To throw off its tips, our pipette pushes a steel bar down beside a round collar. We need the piece that carries this push from the bar across to the collar, whatever angle the collar is turned to.

Measure from the collar's axis and its top face at rest. That face is flat out to 11.1 mm radius. Inside it a fixed nut of 9.7 mm radius stands 1.5 mm higher and mustn't be touched. The bar is 3 mm in diameter, 15.2 mm out, and ends 3 mm up with an M1.6 thread 4 mm deep. Being round, it doesn't set your part's angle. The handle's inner wall is 17.9 mm out behind the bar, and 17.6 mm out at 4.5 mm to either side.

At rest a fixed rib, 6 to 13 mm out, stops the part from above at 9 mm height, and 1 mm stays free over the collar. Travel is 7.5 mm, load up to 50 N. Ethanol may reach it. 20,000 a year.

The push has to move inward from 15.2 mm to a narrow ring between the nut and the collar's edge. The toe therefore ends about 10.1 mm from the axis. It passes the nut with 0.4 mm to spare and covers about 0.8 mm of the collar over a width of 5.1 mm. At 50 N that is 50 / (5.1 × 0.8) = 12 MPa, which acetal carries.

The height is 8 mm, from 1 mm above the collar up to the rib. The load lies about 4.6 mm off the bar, so it tilts the foot with 50 × 4.6 = 230 N mm. A socket 6 mm deep round the bar takes this, and the 2 mm floor below it is clamped by a screw into the bar's end.

Two thin wings, 9 mm across, run about 0.3 mm from the handle's wall. If the foot starts to turn on the round bar they touch, and the toe stays over the collar. Acetal slides on that wall without grease. It is moulded with draft toward the sole.

A full round behind the bar would come closer to the wall than the wings do. It would reach 15.2 + 2.65 = 17.85 mm from the axis, which leaves only 0.05 mm. Moulding varies by more than that, so the foot could bind there. The round is therefore cut flat 2.4 mm behind the bar's axis. That gives 0.3 mm to the wall and leaves at least 0.8 mm of acetal behind the socket.

The part in FreeCAD (millimetres):

```python
"""Ejector foot.

The origin is on the bar's axis, at the foot's sole: 15.2 mm out from the collar's axis
and 1 mm above the collar's top face at rest. The collar lies toward -X, the handle's wall toward +X.
"""

import math
import FreeCAD as App
import Part
from FreeCAD import Vector

DRAFT = 0.6
union_d = 19.4
pushbar_x = 15.2
pushbar_d = 3
foot_h, foot_w, foot_floor, foot_wings = 8, 5.3, 2, 9
foot_flat = 2.4  # from the bar's axis to the flat behind it, which clears the handle's wall
foot_screw = 1.6

toe = union_d / 2 + 0.4 - pushbar_x


def outline(z, inset):
    """The foot's outline at height z, drawn in by inset on every side."""
    r = foot_w / 2 - inset
    back = toe + inset
    # runs along the handle's right wall, and keeps the toe over the collar
    x0, x1 = 0.9 + inset, 2.1 - inset
    wing = foot_wings / 2 - inset
    flat = foot_flat - inset

    def on_round(x, side):
        return Vector(x, side * math.sqrt(r**2 - x**2), z)

    def line(a, b):
        return Part.LineSegment(a, b).toShape()

    def arc(a, b, c):
        return Part.Arc(a, b, c).toShape()

    p = [
        Vector(back, -r, z),
        Vector(0, -r, z),
        on_round(x0, -1),
        Vector(x0, -wing, z),
        Vector(x1, -wing, z),
        on_round(x1, -1),
        on_round(x1, 1),
        Vector(x1, wing, z),
        Vector(x0, wing, z),
        on_round(x0, 1),
        Vector(0, r, z),
        Vector(back, r, z),
    ]
    return Part.Wire([
        line(p[0], p[1]),
        arc(p[1], on_round(x0 / 2, -1), p[2]),
        line(p[2], p[3]),
        line(p[3], p[4]),
        line(p[4], p[5]),
        arc(p[5], on_round((x1 + flat) / 2, -1), on_round(flat, -1)),
        line(on_round(flat, -1), on_round(flat, 1)),
        arc(on_round(flat, 1), on_round((x1 + flat) / 2, 1), p[6]),
        line(p[6], p[7]),
        line(p[7], p[8]),
        line(p[8], p[9]),
        arc(p[9], on_round(x0 / 2, 1), p[10]),
        line(p[10], p[11]),
        line(p[11], p[0]),
    ])


inset = foot_h * math.tan(math.radians(DRAFT))
foot = Part.makeLoft([outline(0, inset), outline(foot_h, 0)], True, True)

screw_hole = Part.makeCylinder(foot_screw / 2 + 0.1, foot_h + 2, Vector(0, 0, -1))
pushbar_hole = Part.makeCylinder(pushbar_d / 2 + 0.03, foot_h - foot_floor + 1, Vector(0, 0, foot_floor))
foot = foot.cut(screw_hole.fuse(pushbar_hole))

result = foot
Part.show(result)
```
